- Lower half of a robot controller's case. It holds the main board and stands astride a metal tray.
- Datum: midway between the mounting faces, at the height of the screws.
- Mounting faces: 52 mm either side, facing outward, each with M4 threads 8 mm fore and aft.
- Board: 101 × 63 × 1.6 mm, its top 23.5 mm up. Pins stand out 2 mm beneath. It goes in from above without screws.
- Lid: 105 × 67 mm inside, its rim 19 mm up. At front and back a catch with a 20.6 mm wide window hangs down, its inner face 35.6 mm from the middle. The window's lower edge is 16.3 mm up.
- The leads of both track motors come up behind the tray and pass out under the back edge, within 16 mm of the middle.
- The robot's arm may press on the lid with 22 N.
- Pupils open it now and then.
- 2,000 a year.

Clips, ledges and legs in one piece ask for a moulding, and ABS bends well enough for clips. Walls are 2 mm thick, 1.2 mm in the feet's sunk panels, and 0.85 mm at the thinnest, in the ledge outside each clip, where that wall is only 1.3 mm high. Where a leg runs up inside the side wall, the two would make a solid up to 4.4 mm thick, which would sink and cool slowly. So the outside above each leg has a recess 32 mm wide and up to 1.7 mm deep, which leaves 2.6 mm. On either side of it a strip 2 mm wide joins the leg to the wall.

A leg goes down each side, 2.5 mm thick and widening upward from 24 to 36 mm. It has a row of 4.1 mm holes for the M4 screws. The lid's 22 N passes down both legs and is small for them.

The board lies in a seat in the rim, over a floor 3.4 mm beneath it, which clears the pins. Four clips, 1.1 mm thick, reach 0.4 mm over its edge. Bending one aside strains it by 1.5 × 1.1 × 0.4 / 6² = 1.8%.

Under each hook a window opens to the underside, so the mould's halves form the hook without a slide. They shut there on faces that lean by 3°. Only the leg holes need slides.

A 20 mm wide barb at front and back stands out to 36.5 mm and holds each catch by 0.9.

The model, in CadQuery:

```python
"""Controller base."""

import math
import cadquery as cq

PITCH = 8
HOLE = 4.1
SHEET_T = 2  # the strip between the tray's end and a leg
LONG_TRAY = 100
PLAY = 0.05  # above and below a height, to find the edges that lie there
RAIL_X = LONG_TRAY / 2
DRAFT = 1
SHUT_OFF = 3
SKIRT, SKIRT_Z, LEDGE, LEDGE_Z, BASE_WALL, BASE_FLOOR = (112.6, 76), 6, (107.6, 69.6), 19, 2, (16.5, 18.5)
RIM, RIM_Z, CASE_R, NOTCH, SKIRT_LIP = (104.6, 66.6), 23.5, 4, (70, 58), 1.5
LEG_X, LEG_T, LEG_W, LEG_FOOT = RAIL_X + SHEET_T, 2.5, (24, 36), -4.5
LEG_RECESS, LEG_RECESS_Z = (10, 32), 4  # runs out of the side wall above each leg; without it the two would be 4.4 thick
CLIP_Y, CLIP_W, CLIP_T, CLIP_REACH, CLIP_H, CLIP_ROOT, CATCH_PLAY = 24, 5, 1.1, 0.4, 2, 17.7, 0.2
CLIP_HOOK, CLIP_WINDOW, CLIP_GAP = RIM_Z + CATCH_PLAY, 2.2, CLIP_W + 2.6
BARB_W = 20
BARB_Z = (16.5, 18.3)
BARB_Y = 36.5
PCB_T, MAIN_BOARD, BOARD_R = 1.6, (101, 63), 2


def mirrored(points):
    """Half an outline and its image across the second axis."""
    return [*points, *[(-u, v) for u, v in reversed(points)]]


def tapered(low, low_z, high, high_z, corner, at=(0, 0)):
    """A block with round corners between two rectangles."""
    bottom, top = (
        cq.Sketch().rect(*size).vertices().fillet(corner).moved(cq.Location((at[0], at[1], z)))
        for size, z in ((low, low_z), (high, high_z))
    )
    return cq.Workplane("XY").placeSketch(bottom, top).loft(ruled=True)


def less(size, wall):
    return size[0] - 2 * wall, size[1] - 2 * wall


def lean(height, angle=DRAFT):
    return height * math.tan(math.radians(angle))


def turned(body, turn):
    return body.rotate((0, 0, 0), (0, 0, 1), turn)


BOARD_SEAT = less(MAIN_BOARD, -0.15)


def at_clips(section):
    """A section in x and z at each of the four board clips, between sides that lean."""
    side = mirrored([(CLIP_W / 2 + lean(CLIP_HOOK - z, SHUT_OFF), z) for z in (0, RIM_Z + CLIP_H + 1)])
    clip = (
        cq.Workplane("XZ").polyline(section).close().extrude(CLIP_W, both=True)
        .intersect(cq.Workplane("YZ").polyline(side).close().extrude(SKIRT[0]))
    )
    pair = clip.translate((0, -CLIP_Y, 0)).union(clip.translate((0, CLIP_Y, 0)))
    return pair.union(turned(pair, 180))


def base_clip_windows():
    """The room under each board clip's hook, open to the underside."""
    seat, low = BOARD_SEAT[0] / 2, BASE_FLOOR[0] - 1
    return at_clips([
        (seat - CLIP_WINDOW - lean(CLIP_HOOK - low, SHUT_OFF), low),
        (seat + lean(CLIP_HOOK - low), low),
        (seat, CLIP_HOOK),
        (seat - CLIP_WINDOW, CLIP_HOOK),
    ])


def base_notch():
    outline = mirrored([(NOTCH[0] / 2 + 0.6, SKIRT_Z - 1), (NOTCH[1] / 2, BASE_FLOOR[0])])
    return cq.Workplane("XZ").polyline(outline).close().extrude(SKIRT[1], both=True)


def base_leg_holes():
    return (
        cq.Workplane("YZ").workplane(offset=LEG_X - 1)
        .rarray(PITCH, 1, 3, 1).circle(HOLE / 2).extrude(SKIRT[0] / 2)
    )


top, outer = BASE_FLOOR[0] + 1, LEG_X + LEG_T
section = [
    (LEG_X + 0.04, LEG_FOOT),
    (outer - 0.04, LEG_FOOT),
    (outer + 0.04, 4.2),
    (SKIRT[0] / 2 - 0.3, SKIRT_Z),
    (LEDGE[0] / 2 - 0.5, top),
]
root = (LEG_X - 0.16, BASE_FLOOR[0])
profile = (
    cq.Sketch()
    .polygon([*section, (LEG_X - BASE_WALL, top), (LEG_X - BASE_WALL, BASE_FLOOR[0]), root, section[0]])
    .vertices(cq.selectors.NearestToPointSelector((root[0], root[1], 0)))
    .fillet(BASE_WALL / 2)
)
side = mirrored([(LEG_W[0] / 2, LEG_FOOT), (LEG_W[1] / 2, SKIRT_Z), (LEG_W[1] / 2 + 0.5, top + 2)])
side_outline = cq.Sketch().polygon([*side, side[0]]).vertices().fillet(1.5)
leg = (
    cq.Workplane("XZ").placeSketch(profile).extrude(LEG_W[1], both=True)
    .intersect(cq.Workplane("YZ").placeSketch(side_outline).extrude(SKIRT[0]))
    .cut(base_leg_holes())
)

rise = (BASE_FLOOR[0] - SKIRT_Z) / (LEDGE_Z - SKIRT_Z)
under_floor = [a + (b - a) * rise for a, b in zip(SKIRT, LEDGE)]
part = (
    tapered(SKIRT, SKIRT_Z, LEDGE, LEDGE_Z, CASE_R)
    .union(tapered(SKIRT, SKIRT_Z, less(SKIRT, lean(SKIRT_LIP)), SKIRT_Z + SKIRT_LIP, CASE_R))
    .cut(tapered(less(SKIRT, BASE_WALL), SKIRT_Z, less(under_floor, BASE_WALL), BASE_FLOOR[0], CASE_R - BASE_WALL))
)
part = part.edges().filter(lambda e: abs(e.Center().z - BASE_FLOOR[0]) < PLAY).fillet(BASE_WALL / 2)
part = part.cut(base_notch())

for s, end in ((s, end) for s in (-1, 1) for end in (-1, 1)):  # a sunk panel in each foot
    panel = cq.Plane(origin=(0, end * (SKIRT[1] / 2 - 1.3), SKIRT_Z + 2), xDir=(1, 0, 0), normal=(0, end, 0.16))
    corners = [
        (NOTCH[0] / 2 + 1.5, 0),
        (LEDGE[0] / 2 - 4.5, 0),
        (LEDGE[0] / 2 - 4.2, 10.5),
        (NOTCH[1] / 2 + 2, 10.5),
    ]
    outline = cq.Wire.makePolygon([panel.toWorldCoords((s * x, -end * z)) for x, z in corners], close=True)
    sunk = cq.Solid.extrudeLinear(outline, [], cq.Vector(0, end, 0.1) * 3)
    part = part.cut(cq.Workplane(obj=sunk))

part = (
    part.union(tapered(RIM, LEDGE_Z, less(RIM, lean(RIM_Z - LEDGE_Z)), RIM_Z, CASE_R - 1.5))
    .cut(tapered(BOARD_SEAT, RIM_Z - PCB_T, BOARD_SEAT, RIM_Z, BOARD_R))
    .cut(tapered(less(MAIN_BOARD, 0.8), BASE_FLOOR[1], less(MAIN_BOARD, 0.7), RIM_Z, BOARD_R))
)
part = (
    part.faces(cq.selectors.NearestToPointSelector((0, 0, BASE_FLOOR[1])))
    .edges().fillet(BASE_WALL / 2)
)

seat = BOARD_SEAT[0] / 2
for at in ((s * (seat + 1), y) for s in (-1, 1) for y in (-CLIP_Y, CLIP_Y)):  # gaps in the rim, where the clips spring
    part = part.cut(tapered((6, CLIP_GAP), LEDGE_Z, (6.2, CLIP_GAP + 0.2), RIM_Z, 0.2, at))
    part = part.cut(tapered((2.5, CLIP_GAP - 0.1), CLIP_ROOT, (2.6, CLIP_GAP), LEDGE_Z, 0.2, at))

nose, hook = MAIN_BOARD[0] / 2 - CLIP_REACH, CLIP_HOOK
clip = [
    (seat, CLIP_ROOT),
    (seat + CLIP_T + 0.1, CLIP_ROOT),
    (seat + CLIP_T - 0.1, RIM_Z + CLIP_H),
    (seat + 0.2, RIM_Z + CLIP_H),
    (nose, hook + 0.35),
    (nose, hook),
    (seat, hook),
]
barb = (
    cq.Workplane("YZ")
    .polyline([
        (LEDGE[1] / 2 - 1, BARB_Z[0]),
        (BARB_Y, BARB_Z[0]),
        (BARB_Y, BARB_Z[0] + 0.5),
        (LEDGE[1] / 2 - 1, LEDGE_Z),
    ])
    .close()
    .extrude(BARB_W / 2, both=True)
)
# The recess widens upward, the way the mould's upper half leaves it
recess = tapered(
    LEG_RECESS, LEG_RECESS_Z,
    less(LEG_RECESS, -lean(LEDGE_Z - LEG_RECESS_Z)), LEDGE_Z,
    0.5, (outer + 0.1 + LEG_RECESS[0] / 2, 0),
)
for turn in (0, 180):
    part = part.union(turned(leg, turn)).cut(turned(recess, turn)).union(turned(barb, turn))
part = part.union(at_clips(clip)).cut(base_clip_windows())

result = part
```
